A vibrator housing has two upright end plates on a flat base, and a heavy weight spins between them. Along each long side, a wall ties the plates to each other and to the base. Datum: the base's top, below the shaft's axis.

Interfaces and limits:
- End plates' inner faces: 268.7 mm apart.
- Shaft axis: 105 mm up. The weight sweeps a radius of 95 mm, and must clear the wall by 5 mm or more.
- A sheet cover comes down outside, its inner face 112 mm from the axis. The joint along the wall's foot must fit inside it.

Loads: a motor of about 6 kg overhangs one plate by 85 mm and shakes at 3.5 g, which rocks the plate. The spinning weight pulls with 9.1 kN, turning with the shaft. Each plate takes half of this through a bearing centred 20 mm inside the plate's middle, which rocks it too. Stiffness matters more than strength.

Rain and wash water get under the cover and must run out. Quantity: 800 a year.

Inside the cover there is little width. I put the wall's inner face 96 mm from the axis, only 1 mm outside the weight's sweep, so it must stay well below axis height.

At 60 mm high, its top inner edge is √(96² + 45²) = 106 mm from the axis, 11 mm clear of the weight. Anything taller than about 77 mm would break the 5 mm limit.

The plate is 9.53 mm S355. Its outer face is then 105.5 mm from the axis, which leaves 6.5 mm inside the cover for a fillet weld. The motor's rocking moment is 6 x 34 x 0.085 = 17 N m. The weight's pull adds 4,550 x 0.020 = 91 N m, which makes 108 N m. At the drain notches the walls are only 50 mm high, and two have a modulus of 7,900 mm³, so the stress is 14 MPa even if the base takes no share. Over half the wall's length the plate leans by 108,000 x 134 / (206,000 x 343,000) = 0.0002 rad, or 0.02 mm at the shaft, so the plates stay upright.

Two half-round notches of 10 mm radius in the lower edge let water out. The wall is one laser-cut rectangle, 268.7 mm long to fit between the plates.

The part in CadQuery (millimetres):

```python
"""Low wall, drawn lying flat: x runs along the shaft, and y is up from the base's top.

The inner face, 96 mm from the shaft's axis, is at z = 0, and z points outward.
"""

import cadquery as cq

T10 = 9.53
T19 = 19.05
DRAIN_R = 10  # notches that let water out of the housing
HOUSING_X = 152.4
FACED = 1
PLATE_T = T19 - FACED
PLATE_IN = HOUSING_X - PLATE_T
LOW_WALL_H = 60

drains = (
    cq.Workplane("XY")
    .pushPoints([(-PLATE_IN / 2, 0), (PLATE_IN / 2, 0)])
    .circle(DRAIN_R)
    .extrude(T10)
)

result = (
    cq.Workplane("XY")
    .box(2 * PLATE_IN, LOW_WALL_H, T10, centered=(True, False, False))
    .cut(drains)
)
```
